An electrical cabinet on a yard cart has an opening 760 wide and 276 high, closed by two doors that meet in the middle; this is the right one, 40 a year. From the opening's centre, its hinge axis is upright, 356 mm to the right and 13 behind the front face, formed by a 6 mm pin at top and bottom. A quarter-turn lock with a 22 mm barrel sits 43 mm to the right and 22 up. At the middle a latch post stands 22 mm behind the front face, with a 2 mm sealing lip in front of it. A sponge strip that seals at 4 mm goes round the edges. The door is opened by hand to about 120 degrees, in dust and rain splash.

Sheet of 2 mm DC01 with four flanges folded back makes a light, stiff leaf and gives the pins something to pass through. It is laser-cut, bent and powder coated.

With 4 mm left at the frame and between the doors, the leaf is 374 x 268. The flanges are 20 deep, which just fills the room in front of the lip. Their corners close to 0.5 mm, but where two bends meet at the face a notch of 5 x 5 x 5 mm is left, open to the inside. Seam and notch are both welded full and ground flush before coating, so no splash enters there.

The hinge holes, 6.4 mm, go through the top and bottom flanges, 20 mm from the side edge and 13 behind the face. As the door swings, its rounded front edge comes 22.4 mm from the axis. The frame is 24 mm away, so the edge passes.

A 22.5 mm hole takes the lock near the free edge, where its tongue can reach behind the post.

The model, in CadQuery:

```python
"""Right door. The origin is the middle of its front face, 189 to the right of the opening's centre; x points right, y up and z out of the cabinet.
CAB_Z is the height of the opening's centre above the ground; LOCK_AT is the lock's place to the right of that centre and its height above the ground."""

import cadquery as cq

SIDES = (-1, 1)
CAB_Z = 358
SHEET = 2
SHEET_R = 2
OPENING_W = 760
DOOR_GAP = 4
DOOR_H = 268
DOOR_D = 20
DOOR_W = OPENING_W / 2 - 1.5 * DOOR_GAP
DOOR_Y = (DOOR_W + DOOR_GAP) / 2
HINGE_IN = 20
HINGE_DEEP = 13
HINGE_Y = DOOR_Y + DOOR_W / 2 - HINGE_IN
BUTTON_HOLE = 22.5
LOCK_AT = (43, 380)


def bent_section(span, depth, t, r, plane):
    """The section of a sheet with a flange folded down at each end; r is the inner radius of the bends."""
    x = span / 2
    bend = r + t
    return (
        cq.Workplane(plane)
        .moveTo(x, -depth)
        .lineTo(x, -bend)
        .tangentArcPoint((x - bend, 0), relative=False)
        .lineTo(bend - x, 0)
        .tangentArcPoint((-x, -bend), relative=False)
        .lineTo(-x, -depth)
        .lineTo(t - x, -depth)
        .lineTo(t - x, -bend)
        .tangentArcPoint((bend - x, -t), relative=False)
        .lineTo(x - bend, -t)
        .tangentArcPoint((x - t, -bend), relative=False)
        .lineTo(x - t, -depth)
        .close()
    )


def pan(w, h, depth):
    """Sheet with four flanges folded down from its face on z = 0. The flanges close to 0.5 at the corners, and a notch of 5 is left where the bends meet; both are welded shut, and the weld is not drawn"""
    corner = SHEET + SHEET_R + 1
    up = (True, True, False)
    base = cq.Workplane("XY", origin=(0, 0, -depth))
    across = bent_section(w, depth, SHEET, SHEET_R, "XZ").extrude(h / 2 - corner, both=True)
    upright = bent_section(h, depth, SHEET, SHEET_R, "YZ").extrude(w / 2 - corner, both=True)
    folded = across.union(upright)
    for k in SIDES:
        folded = folded.union(
            base.center(0, k * (h - SHEET) / 2).box(w, SHEET, depth - corner, centered=up)
        )
    for k in SIDES:
        folded = folded.union(
            base.center(k * (w - SHEET) / 2, 0).box(
                SHEET, h - 2 * (SHEET + 0.5), depth - corner, centered=up
            )
        )
    return folded


side = 1
fittings = [(BUTTON_HOLE, LOCK_AT)]

leaf = pan(DOOR_W, DOOR_H, DOOR_D).cut(
    cq.Workplane("XZ")
    .center(side * (HINGE_Y - DOOR_Y), -HINGE_DEEP)
    .circle(6.4 / 2)
    .extrude(DOOR_H, both=True)
)
for d, (y, z) in fittings:
    leaf = leaf.cut(
        cq.Workplane("XY")
        .center(y - side * DOOR_Y, z - CAB_Z)
        .circle(d / 2)
        .extrude(-2 * SHEET)
    )

result = leaf
```
